Design the moving rod of a small air cylinder. The datum is the front face of its piston; "ahead" is toward the user's load.

- The user's rod eye screws on M12x1.25, 24 mm long, ending 123 mm ahead, with a thin lock nut behind it.
- The rod slides in a 15.915 mm bush and through a rubber seal whose lips are 15.2 mm across when free. It is pushed through the seal thread first.
- At home, the cylinder's nose ends 91 mm ahead. The stroke is 50 mm, at up to 800 mm/s.
- Behind the datum sits the piston, with a 10 mm hole, and an O-ring on the same diameter 5.5 to 7.5 mm back. A clamping piece threaded M10x1.25 follows from 10 to 22 mm.
- Thrust is 1,131 N; clamping pull is 7.5 kN.
- A spanner must stop it turning.

6,000 are needed each year.

A sliding seal wants a hard, smooth surface, and C45 bar can be bought already ground, chromed and polished. At 5/8 in, 15.875 mm, it runs with 0.04 mm of play in the bush. Only the ends are turned, and the flats milled.

The front shoulder is 99 mm ahead. There a 20° lead brings the rod down to 14.8 mm, less than the free seal lips, so it opens them gradually. A thin sleeve must cover the thread and the edges of the flats on the way in. It is put into the seal from the nose, as the bush leaves no room for it round the rod. The relief behind the M12 thread is 10.2 mm across and carries 1,131 / 82 = 14 MPa.

Flats 14 mm apart lie just behind that shoulder. With their slanted run-out they end 1.9 mm clear of the nose at home, so they never enter the seal.

The rear stud is 21.5 mm long. Its first 9.5 mm stay plain to centre the piston and give the O-ring a smooth seat. The cut ends are bare steel and need oil in damp air.

The part in FreeCAD (millimetres):

```python
"""Rod."""

from math import radians, tan

import FreeCAD as App
import Part
from FreeCAD import Vector

STROKE = 50
EDGE = 0.3  # broken edges
SEAL_LEAD_ANGLE = 20  # where the rod enters its seal
INCH = 25.4
SPIGOT_END = 25
RECESS_DEPTH = 3
ROD_D = 5 / 8 * INCH  # the stock bar nearest to 16
ROD_HOME = 46  # at home, its tip ahead of the cylinder's mounting shoulder, which is 14 behind the end of the nose
ROD_THREAD_D = 12
ROD_THREAD_L = 24
ROD_RELIEF_D, ROD_RELIEF_W = 10.2, 2.5  # under the nut
ROD_CHAMFER, ROD_LEAD_L = 1, 1.5
ROD_FLATS, ROD_FLATS_L, ROD_RUN_OUT_ANGLE = 14, 4.5, 30
STUD_D = 10
STUD_L = 21.5
STUD_PLAY = 0.03
BUMPER_H = 5
SEAL_LEAD_SLOPE = tan(radians(SEAL_LEAD_ANGLE))
RECESS_FLOOR = SPIGOT_END - RECESS_DEPTH
BUMPER_FACE = RECESS_FLOOR + BUMPER_H
ROD_L = ROD_HOME + BUMPER_FACE + STROKE  # from the inner shoulder to the tip
ROD_SHOULDER = ROD_L - ROD_THREAD_L


def half_section(*corners):
    """A face through (radius, z) corners, to be revolved about Z."""
    points = [Vector(0, r, z) for r, z in corners]
    return Part.Face(Part.makePolygon(points + points[:1]))


def spanner_flats(across, diameter, top, length, angle):
    """What two spanner flats with slanted run-outs take away."""
    run_out = (diameter - across) / tan(radians(angle))
    corners = [(across / 2, top), (across / 2, top - length), (diameter - across / 2, top - length - run_out), (diameter - across / 2, top)]
    points = [Vector(-diameter / 2, y, z) for y, z in corners]
    flat = Part.Face(Part.makePolygon(points + points[:1])).extrude(Vector(diameter, 0, 0))
    return [flat, flat.mirror(Vector(0, 0, 0), Vector(0, 1, 0))]


def rod_outline():
    """The rod from its tip to the end of its stud."""
    tip, relief, shaft, stud = ROD_THREAD_D / 2, ROD_RELIEF_D / 2, ROD_D / 2, (STUD_D - STUD_PLAY) / 2
    return [(tip - ROD_CHAMFER, ROD_L), (tip, ROD_L - ROD_CHAMFER), (tip, ROD_SHOULDER + ROD_RELIEF_W),
            (relief, ROD_SHOULDER + ROD_RELIEF_W), (relief, ROD_SHOULDER),
            (shaft - ROD_LEAD_L * SEAL_LEAD_SLOPE, ROD_SHOULDER), (shaft, ROD_SHOULDER - ROD_LEAD_L), (shaft, EDGE), (shaft - EDGE, 0),
            (stud, 0), (stud, ROD_CHAMFER - STUD_L), (stud - ROD_CHAMFER, -STUD_L)]


rod = half_section((0, ROD_L), *rod_outline(), (0, -STUD_L)).revolve(Vector(0, 0, 0), Vector(0, 0, 1), 360)
for flat in spanner_flats(ROD_FLATS, ROD_D, ROD_SHOULDER, ROD_FLATS_L, ROD_RUN_OUT_ANGLE):
    rod = rod.cut(flat)

result = rod
Part.show(result)
```
